This base carries a robot's turning column and houses its cable entry. Sizes are from the point where the column's axis meets its underside, y to the rear. The floor plate has M20 threads on 610 x 376 and 12 mm pins at (240, -196) and (-240, 196). A reducer stands 150 up on a 260 mm pilot with twelve M14 on a 205 circle; its turning case is 346 across above 222. The column turns 246 up, with a vane and a striker 233 up at radius 202 to 255, and has an 8 mm gauge hole over (-104.5, -181) in the home pose. A 66 mm cable tube enters from below, seated 128 up, with four M5 on 84.

At the rear a stop dog, radius 224 to 274 and 37.5 high, slides 10° each way under a keeper 226 up, held by M12 screws at radius 287, 5° and 24° each side. Its buffers end 32 mm past its 21° radii and strike with 115 kN. A connector plate, 346 x 132, stands at y = 330, centred 78 up. Eight M5 hold it at x = ±163, -56 and 29, 56 above and below its centre. Forks of 100 x 40 lift at x = ±259. Crashes tip the base with 32 kN m. Yearly need: 300.

The shape is a hollow box with a pit for the reducer, a tail for the connectors and a thick-walled block for the stop. Sand casting in ductile iron makes that in one piece at 300 a year, and the iron stands the buffer's blow. It is cast sole down and open below, with side walls from 10 mm.

In a crash the worst foot screw sees 32 kN m / 4 × √(1/305² + 1/188²) = 50 kN, about 200 MPa in an M20, so the foot is a 30 mm flange. The reducer stands on a 22 mm floor. Its pit widens from 356 mm at the bottom to about 360 at the turning rim, more than 6 mm clear all round.

The dog's slot is milled 38 deep and follows the same arc, with 0.25 mm of play each side. The fork pockets are 118 x 44 and closed off from the cable room by a 9 mm floor. Two notches, 24 x 4 mm, in the rear of the sole let water out.

CAD program (build123d, mm):

```python
"""Base."""

import math
from collections import namedtuple
from functools import cache
from build123d import *

OVERRUN = 2  # degrees from the software limit to the buffer
DRAFT = 1.5
STOCK = 3  # machining stock on castings
LEAD = 0.5  # lead-in chamfer
EDGE = 1  # chamfer round a milled face that lies open
SEAL_LEAD = (0.7, 2)  # depth and length of the 20 degree lead-in for an O-ring or a lip seal, ISO 3601-2
Thread = namedtuple("Thread", "pitch core clear head sink socket")
METRIC = {3: Thread(0.5, 2.5, 3.4, 5.5, 6.5, 2.5), 4: Thread(0.7, 3.3, 4.5, 7, 8, 3), 5: Thread(0.8, 4.2, 5.5, 8.5, 10, 4),
          6: Thread(1, 5, 6.6, 10, 11, 5), 8: Thread(1.25, 6.8, 9, 13, 15, 6), 10: Thread(1.5, 8.5, 11, 16, 18, 8),
          12: Thread(1.75, 10.2, 13.5, 18, 20, 10), 14: Thread(2, 12, 15.5, 21, 24, 12), 16: Thread(2, 14, 17.5, 24, 26, 14),
          20: Thread(2.5, 17.5, 22, 30, 40, 17)}
WAYS = {"+X": (1, 0, 0), "-X": (-1, 0, 0), "+Y": (0, 1, 0), "-Y": (0, -1, 0), "+Z": (0, 0, 1), "-Z": (0, 0, -1)}


def facing(way, x=0, y=0, z=0):
    """A place whose own Z looks that way."""
    return Plane((x, y, z), x_dir=(0, 1, 0) if way[1] == "X" else (1, 0, 0), z_dir=WAYS[way]).location


def up(height):
    return Pos(0, 0, height)


def spun(angle):
    return Rot(0, 0, angle)


def polar(radius, angle):
    return radius * math.cos(math.radians(angle)), radius * math.sin(math.radians(angle))


def ring(pcd, count, start=0):
    return tuple(polar(pcd / 2, start + 360 * k / count) for k in range(count))


def grouped(pcd):
    """Three groups of four, between the cranks of a reducer."""
    return tuple(polar(pcd / 2, middle + step) for middle in (90, 210, 330) for step in (-33, -11, 11, 33))


def horseshoe(pcd):
    """Fifteen places at 20 degrees; three of the full circle's eighteen stay empty."""
    return ring(pcd, 18, -50)[:15]


def corners(w, h):
    return ((w / 2, h / 2), (-w / 2, h / 2), (-w / 2, -h / 2), (w / 2, -h / 2))


CENTRE = ((0, 0),)
PAD_CORNER = 25
Pad = namedtuple("Pad", "name at w h over corner", defaults=[STOCK + 1, PAD_CORNER])  # milled, with the cutter's radius in the corners
Seat = namedtuple("Seat", "name at d depth cored over fit sealed", defaults=[0, False, False])  # round face or bore, opened from "cored"
Holes = namedtuple("Holes", "name at points d depth over tap pitch thread sink ream", defaults=[0, 0, 0, 0, 0, False])
Track = namedtuple("Track", "name at inner outer half setback over corner", defaults=[10])  # a milled slot in the shape of curved_bar
Bevel = namedtuple("Bevel", "name at plan size beyond", defaults=[EDGE, None])  # a milled chamfer round a face, or round what lies beyond that y
DRILL_POINT = 140


def tapped(name, at, points, size, thread, over=0):
    m = METRIC[size]
    return Holes(name, at, points, m.core, thread + math.ceil(3 * m.pitch), over, size, m.pitch, thread)


def cleared(name, at, points, size, depth, sunk=0):
    """Clearance holes; with "sunk", under a counterbore or spot face that reaches so far above the seat."""
    return Holes(name, at, points, METRIC[size].clear, depth + 1, sunk, sink=METRIC[size].sink * bool(sunk))


def drain_port(at, depth, over=2):
    """M12x1.5 for a taper plug; it is opened while grease is pumped in."""
    return Holes("drain port", at, CENTRE, 10.5, depth, over, 12, 1.5, 14)


def gauge_hole(at, d=6, depth=8):
    """Each axis has a reamed hole in both of its links; in the home pose the mastering gauge drops into the two"""
    return Holes("gauge hole", at, CENTRE, d, depth, 2)


def places(holes, frame=Pos()):
    return [frame * holes.at * Pos(x, y) for x, y in holes.points]


def half_section(points, radius=0):
    """A sketch on XZ from (diameter, z) corners, ready to revolve about Z."""
    with BuildSketch(Plane.XZ) as section:
        with BuildLine():
            Polyline([(d / 2, z) for d, z in points], close=True)
        make_face()
        if radius:
            fillet([v for v in section.vertices() if v.X > 0], radius)
    return section.sketch


def round_body(points, radius=0):
    with BuildPart() as body:
        revolve(half_section(points, radius), Axis.Z)
    return body.part


def removed(cut):
    """The solids that one machined feature takes away."""
    if isinstance(cut, Bevel):
        skirt, reach = (up(-2 * cut.size) * offset(cut.plan, k * cut.size, mode=Mode.PRIVATE) for k in (1, 2))
        with BuildPart() as rim:
            extrude(reach, 3 * cut.size)
            extrude(skirt, 3 * cut.size, taper=45, mode=Mode.SUBTRACT)
            if cut.beyond is not None:
                split(bisect_by=Plane.ZX.offset(cut.beyond))
        return [cut.at * rim.part]
    top = cut.over + 0.01
    if isinstance(cut, Pad):
        with BuildPart() as slab:
            with BuildSketch():
                RectangleRounded(cut.w, cut.h, cut.corner)
            extrude(amount=cut.over)
        return [cut.at * slab.part]
    if isinstance(cut, Track):
        with BuildPart() as slot:
            extrude(curved_bar(cut.inner, cut.outer, cut.half, cut.setback, cut.corner), cut.over)
        return [cut.at * slot.part]
    if isinstance(cut, Seat):
        deep, long = SEAL_LEAD if cut.sealed else (LEAD, LEAD)
        mouth = [(cut.d, -long), (cut.d + 2 * deep, 0), (cut.d + 2 * deep, top)] if cut.fit else [(cut.d, top)]
        return [cut.at * round_body([(0, -cut.depth), (cut.d, -cut.depth), *mouth, (0, top)])]
    if not cut.d:
        return [place * round_body([(0, 0), (cut.sink, 0), (cut.sink, top), (0, top)]) for place in places(cut)]
    drill, depth = (cut.d - 0.2, cut.depth + 2) if cut.ream else (cut.d, cut.depth)
    wide, length = (cut.d, cut.depth) if cut.ream else (cut.tap, cut.thread)
    outline = [(0, -depth - drill / 2 / math.tan(math.radians(DRILL_POINT / 2))), (drill, -depth)]
    outline += [(drill, -length), (wide, -length)] if wide else []
    outline += [(outline[-1][0], 0), (cut.sink, 0)] if cut.sink else []
    hole = round_body([*outline, (outline[-1][0], top), (0, top)])
    return [place * hole for place in places(cut)]


def machine(cuts):
    """Takes the machined features out of the part that is being built."""
    for cut in cuts:
        if not isinstance(cut, Holes):
            add(removed(cut), mode=Mode.SUBTRACT, clean=False)
    if holes := [solid for cut in cuts if isinstance(cut, Holes) for solid in removed(cut)]:
        add(holes, mode=Mode.SUBTRACT)


def outline(points, radius=0):
    """A polygon on XY, its corners rounded by radius or by their own third number."""
    with BuildSketch() as shape:
        with BuildLine():
            Polyline([p[:2] for p in points], close=True)
        make_face()
        for x, y, *own in points:
            if own or radius:
                fillet(shape.vertices().sort_by_distance((x, y, 0))[0], own[0] if own else radius)
    return shape.sketch


def curved_bar(inner, outer, half, setback=0, corner=0):
    """A part of a ring about Z that lies across +Y. Its ends are parallel to the radii at "half" degrees to each side, and fall short of them by setback."""
    (a, b), (c, d) = (polar(r, 90 - half + math.degrees(math.asin(setback / r))) for r in (inner, outer))
    with BuildSketch() as bar:
        with BuildLine():
            Line((a, b), (c, d))
            ThreePointArc((c, d), (0, outer), (-c, d))
            Line((-c, d), (-a, b))
            ThreePointArc((-a, b), (0, inner), (a, b))
        make_face()
        if corner:
            fillet(bar.vertices(), corner)
    return bar.sketch


def drafted(sketch, at, ahead, behind=0, edge=0):
    """A prism that narrows both ways from the parting plane "at", with its end edges rounded."""
    with BuildPart() as prism:
        for way, length in ((1, ahead), (-1, behind)):
            if length:
                extrude(sketch if way > 0 else sketch.mirror(Plane.XY), length, dir=(0, 0, way), taper=DRAFT)
                if edge:
                    fillet(prism.faces().sort_by(Axis.Z)[-(way > 0)].edges(), edge)
    return at * prism.part


def lump(x0, x1, y0, y1, z0, z1, radius):
    """A cast block with all its edges rounded."""
    with BuildPart() as block:
        with Locations((x0, y0, z0)):
            Box(x1 - x0, y1 - y0, z1 - z0, align=Align.MIN)
        if radius:
            fillet(block.edges(), radius)
    return block.part


Reducer = namedtuple("Reducer", "body rim back flange end carrier out bore case_screw case_holes out_screw out_holes ratio grams")
J1 = Reducer(300, 346, -16, 24, 86, 260, 96, 117, 12, ring(324, 12, 15), 14, ring(205, 12, 15), 27, 52000)
J2 = Reducer(246, 290, -43, 25, 45, 206, 57, 49, 12, ring(268, 16), 16, horseshoe(160), 162, 40000)
J3 = Reducer(196, 238, -38, 22, 43, 160, 55, 49, 10, ring(218, 12, 15), 12, horseshoe(122), 121, 20000)
J4 = Reducer(196, 228, -15, 18, 44, 168, 50, 67, 8, ring(212, 12, 15), 10, grouped(112), 36, 16000)
J5 = Reducer(116, 140, -8, 12, 46, 96, 55, 25, 6, ring(128, 12, 15), 8, ring(68, 10), 63, 4900)
GREASE_WAYS = {J1: (16, ring(152, 3, 90)), J2: (16, ring(88, 3, 270)), J3: (8, ring(68, 3, 90)),
               J4: (12, ring(108, 3, 30)), J5: (8, ring(44, 2, 90))}  # the openings beside the cranks, through which grease crosses a carrier
LONG_BUFFER_H = 64
DOG_R0 = 224
DOG_R1 = 274
DOG_H = 37.5
DOG_PLAY = 0.5
DOG_NOSE_ARC, DOG_BUFFER_ARC = 8, 21  # degrees from the dog's middle to that of the striker as it pushes, and to that of a buffer
DOG_TRAVEL = DOG_NOSE_ARC + OVERRUN
KEEPER_R1 = 312
KEEPER_SCREWS = tuple(polar(287, 90 + angle) for angle in (-24, -5, 5, 24))
BASE_W, BASE_D, BASE_H, FOOT_T, BASE_WALL = 690, 430, 210, 30, 10
BASE_BOLTS = corners(610, 376)
BASE_DOWELS = ((240, -196), (-240, 196))
NECK_D, NECK_Z, WELL_D = 380, 240, 356
WELL_UNDER, WELL_FLOOR = 128, 150
POCKET_X, POCKET_Z, POCKET_W, POCKET_H = 259, 174, 118, 44
SNOUT_W, SNOUT_H, SNOUT_Y = 390, 150, 330  # connector box at the rear
PANEL = facing("+Y", 0, SNOUT_Y, 78)
PANEL_W, PANEL_H, WINDOW_W = 346, 132, 304
GASKET_GAP = 2
GASKET_W = 6
PANEL_LAND = (PANEL_W - 2 * GASKET_W, PANEL_H - 2 * GASKET_W)
PANEL_SCREWS = tuple((x, y) for x in (-163, -56, 29, 163) for y in (-56, 56))
WEEP_X, WEEP_W, WEEP_H = 110, 24, 4  # two notches in the sole drain the base to the rear
SOCKETS = ((72, 0), (-14, 0))
SOCKET_SCREWS = corners(32, 103)
SOCKET_HOLES = [(x + u, y + v) for x, y in SOCKETS for u, v in SOCKET_SCREWS]
BOX_XY, BOX_SCREWS = (-106, 0), ((0, 53), (0, -53))  # the battery cover on the connector plate
TUBE_D = 65
TUBE_SCREWS = ring(84, 4, 45)
STOP_Z = 226  # the top of the J1 stop's block
DOG_AT, KEEPER_AT = up(STOP_Z - DOG_H - DOG_PLAY), up(STOP_Z)
J1_GAUGE = polar(209, -30)
WELL_MIDDLE = (WELL_UNDER + WELL_FLOOR) / 2


def stop_block_plan(front, inset):
    x, rear = SNOUT_W / 2 - 2 - inset, KEEPER_R1 + 10 - inset
    return outline([(x, front, 20), (x, rear, 80 - inset), (-x, rear, 80 - inset), (-x, front, 20)])


BASE_FEET = cleared("foot bolts", up(FOOT_T - 2), BASE_BOLTS, 20, FOOT_T, sunk=4)
BASE_CARRIER = cleared("J1 carrier screws", facing("-Z", z=WELL_UNDER), J1.out_holes, J1.out_screw, WELL_FLOOR - WELL_UNDER + 5)
BASE_PANEL = tapped("panel threads", PANEL, PANEL_SCREWS, 5, 12)
BASE_EARTH = tapped("earth thread", facing("-Z", 70, 115, WELL_UNDER), CENTRE, 4, 11)  # on a face that stays bare
SITE_EARTH = tapped("outer earth thread", up(FOOT_T - 2), ((250, 197),), 8, 14, 4)._replace(sink=18)  # bare too
BASE_DRAIN = drain_port(facing("-Y", 0, 8 - BASE_D / 2, WELL_MIDDLE), 137)  # from under the J1 reducer
BASE_CUTS = [
    Pad("sole", facing("-Z", y=61), BASE_W + 30, 580, 2 * STOCK),
    Seat("underside of the well", facing("-Z", z=WELL_UNDER), 360, 0, 58, STOCK + 1),
    Seat("cable tube pilot", facing("-Z", z=WELL_UNDER), TUBE_D + 1, 28, 58, fit=True, sealed=True),
    BASE_CARRIER,
    tapped("cable tube threads", facing("-Z", z=WELL_UNDER), TUBE_SCREWS, 5, 12),
    BASE_EARTH,
    *[Pad("drain notch", facing("-Z", side * WEEP_X, SNOUT_Y - 6, WEEP_H), WEEP_W, 50, WEEP_H + STOCK + 1, 10) for side in (-1, 1)],
    Holes("dowel holes", facing("-Z"), [(x, -y) for x, y in BASE_DOWELS], 12, 15),
    Seat("floor of the well", up(WELL_FLOOR + 4), 280, 0, 58, STOCK),
    Seat("J1 carrier pilot", up(WELL_FLOOR + 4), J1.carrier, 4, 58, fit=True),
    BASE_FEET, SITE_EARTH, BASE_DRAIN,
    Holes("drain way", up(WELL_FLOOR), [(x, -y) for x, y in GREASE_WAYS[J1][1][:1]], 9, WELL_FLOOR - WELL_MIDDLE),
    gauge_hole(spun(-90) * Pos(*J1_GAUGE, BASE_H), 8, 12),
    Pad("keeper face", Pos(0, DOG_R1, STOP_Z), SNOUT_W + 50, 120),
    Track("slot for the stop dog", DOG_AT, DOG_R0 - DOG_PLAY / 2, DOG_R1 + DOG_PLAY / 2, DOG_BUFFER_ARC + DOG_TRAVEL, -LONG_BUFFER_H / 2, DOG_H + DOG_PLAY + STOCK + 1),
    Bevel("edge of the keeper face", KEEPER_AT, stop_block_plan(0, (STOP_Z + STOCK) * math.tan(math.radians(DRAFT))), beyond=DOG_R0 - 4),
    tapped("keeper threads", KEEPER_AT, KEEPER_SCREWS, 12, 24),
    Pad("panel face", PANEL, SNOUT_W + 40, SNOUT_H + 40, 7),
    *[Pad("rebate for the gasket", PANEL * Pos(side * x, side * y, -GASKET_GAP), w, h, GASKET_GAP + 0.5, 10) for side in (-1, 1)
      for x, y, w, h in ((0, PANEL_LAND[1] / 2 + 15, SNOUT_W + 30, 30), (PANEL_LAND[0] / 2 + 18, 0, 36, SNOUT_H + 10))],
    Holes("room for the battery cover's screws", PANEL * Pos(*BOX_XY), BOX_SCREWS, 5, 3),
    Holes("room for the sockets' screws", PANEL, SOCKET_HOLES, 5, 3),
    BASE_PANEL]


def base_plan(inset):
    x, waist, belly = BASE_W / 2 - 2 - inset, 146 - inset, BASE_D / 2 - 4 - inset
    return outline([(x, waist, 40 - inset), (100, belly, 300), (-100, belly, 300), (-x, waist, 40 - inset),
                    (-x, -waist, 40 - inset), (-100, -belly, 300), (100, -belly, 300), (x, -waist, 40 - inset)])


def fork_pockets():
    with BuildPart() as pockets:
        with BuildSketch(Plane.XZ):
            with Locations((POCKET_X, POCKET_Z), (-POCKET_X, POCKET_Z)):
                RectangleRounded(POCKET_W, POCKET_H, 10)
        extrude(amount=BASE_D / 2, both=True)
    return pockets.part


@cache
def base_skin():
    with BuildPart() as skin:
        add(drafted(outline(corners(BASE_W, BASE_D), 24), up(-STOCK), FOOT_T + STOCK, edge=4))
        add(drafted(base_plan(0), up(-STOCK), BASE_H + STOCK, edge=10))
        add(drafted(outline(corners(SNOUT_W, 200), 12), Pos(0, SNOUT_Y - 94, -STOCK), SNOUT_H + STOCK, edge=5))
        add(drafted(stop_block_plan(130, 0), up(-STOCK), STOP_Z + 2 * STOCK, edge=3))  # the J1 stop's block
        revolve(half_section([(0, 200), (NECK_D + 24, 200), (NECK_D + 24, BASE_H - 1), (NECK_D + 2, BASE_H + 8), (NECK_D, NECK_Z), (0, NECK_Z)], 3), Axis.Z)
    return skin.part


@cache
def base_room():
    """The hollow under the deck and in the connector box, open below and to the rear"""
    with BuildPart() as room:
        add(drafted(base_plan(BASE_WALL), up(-40), BASE_H - BASE_WALL + 40, edge=5))
        add(lump(-SNOUT_W / 2 + 14, SNOUT_W / 2 - 14, 120, SNOUT_Y - 18, -40, SNOUT_H - BASE_WALL, 5))
        add(lump(-WINDOW_W / 2, WINDOW_W / 2, 250, SNOUT_Y + 50, 33, 123, 8))
        add(round_body([(0, WELL_UNDER - STOCK), (NECK_D + 36, WELL_UNDER - STOCK), (NECK_D + 36, 150), (NECK_D, 165), (NECK_D, NECK_Z), (0, NECK_Z)], 5), mode=Mode.SUBTRACT)
        add(lump(-BASE_W, BASE_W, -BASE_D, BASE_D, POCKET_Z - POCKET_H / 2 - 9, NECK_Z, 0), mode=Mode.SUBTRACT)
        add(drafted(stop_block_plan(DOG_R0 - 6, 16), up(100), STOP_Z - DOG_H - 114, edge=8))
    return room.part


def base_well():
    """The pit in which the J1 reducer turns"""
    return round_body([(0, 110), (58, 110), (58, WELL_FLOOR + 6), (WELL_D, WELL_FLOOR + 6), (WELL_D + 6, NECK_Z + 30), (0, NECK_Z + 30)], 4)


with BuildPart() as base:
    add(base_skin())
    for hollow in (base_room(), base_well(), fork_pockets()):
        add(hollow, mode=Mode.SUBTRACT)
    machine(BASE_CUTS)

result = base.part
```
